Spinning at up to 9,300 rpm, this shaft carries the soft sleeve that puts backspin on a golf ball; eight a year are made, and they work just above dusty carpet. From its middle as datum, it runs in two 623 bearings (3 mm bore, 4 mm wide, inner ring 5.2 mm across) that start at ±35.5 mm, carries a silicone sleeve 48 mm long and 12 mm across in the centre, and a gear with a 5 mm bore from −32 to −24.5 mm, whose M2 set screw is at −26.5 mm. The gear brings 14 mN m, 40 mN m at peak, and a pass at 8 m/s strikes the sleeve with a mean force of about 500 N.

It is turned from 17-4 PH stainless, which does not rust from damp hands and carpet. This cuts less easily than 303, so it is turned in the soft, solution-annealed state and then aged to H900, an hour at 480 °C. That shortens the rod by only about 0.04 mm, which the end play takes. The middle stays at 6.35 mm, a stock bar size.

The pass decides the strength. 250 N at each bearing, 37.5 mm from the middle, gives 9,400 N mm, or about 370 MPa. That is only the mean: a blow that rises and falls like half a sine wave peaks at 1.57 times as much, 785 N and about 590 MPa. A hit 15 mm nearer the gear brings the step there to the same stress. Annealed 303 would yield, and so would cold-drawn 303, which is sure to hold only about 400 MPa: the peak is some 190 MPa too much, and the rod would bend. Hence the 17-4 PH: aged to H900 it yields at about 1,170 MPa, twice the peak. That sum covers a single blow, not a season of them on the sharp steps, so the rod still has to be tested with repeated hard passes, and a spare is kept.

Towards the ends it steps down to 4.98 mm. That seats the gear against a shoulder at −24.5 mm, and stays inside the bearings' 5.2 mm inner rings, so the shoulders do not rub the shields. The 3 mm journals run the bearings' full width, with 0.1 mm of end play a side.

A flat 0.24 mm deep takes the gear's set screw, so a burr there does not lock the gear on.

The model, in FreeCAD:

```python
"""Dribbler rod. Along z, from its middle; the gear sits toward -z."""
# 17-4 PH stainless, turned soft, then aged to H900: drawn 303 would bend under a hard pass

import FreeCAD as App
import Part
from FreeCAD import Vector

LEAD_IN = 0.3
CHEEK_Y = 35.5
ROD_D = 6.35
ROD_SEAT_D = 5
ROD_FLOAT = 0.1
ROD_BEARING = (3, 10, 4, 5.2)
GEAR_W = 3.5
GEAR_Y = -32
GEAR_HUB_L = 4
FLAT_DEPTH = 0.25
FLAT_W = 3.175


def turned(profile):
    """The half section of a turned piece, from (diameter, z) corners."""
    points = [Vector(d / 2, 0, z) for d, z in profile]
    return Part.Face(Part.makePolygon(points + points[:1]))


def dribbler_profile():
    journal, end, seat, c = ROD_BEARING[0], CHEEK_Y + ROD_BEARING[2], ROD_SEAT_D - 0.02, LEAD_IN
    step, shoulder = GEAR_Y + GEAR_W + GEAR_HUB_L, CHEEK_Y - ROD_FLOAT
    return [(journal - 2 * c, -end), (journal, c - end), (journal, -shoulder), (seat, -shoulder), (seat, step), (ROD_D, step), (ROD_D, shoulder - 2), (seat, shoulder - 1),
            (seat, shoulder), (journal, shoulder), (journal, end - c), (journal - 2 * c, end)]


profile = dribbler_profile()
section = turned([(0, profile[0][1]), *profile, (0, profile[-1][1])])
rod = section.revolve(Vector(0, 0, 0), Vector(0, 0, 1), 360)
flat = Part.makeBox(ROD_D, ROD_D, FLAT_W,
                    Vector(-ROD_D / 2, ROD_SEAT_D / 2 - FLAT_DEPTH, GEAR_Y + GEAR_W + GEAR_HUB_L / 2 - FLAT_W / 2))
rod = rod.cut(flat)

result = rod
Part.show(result)
```
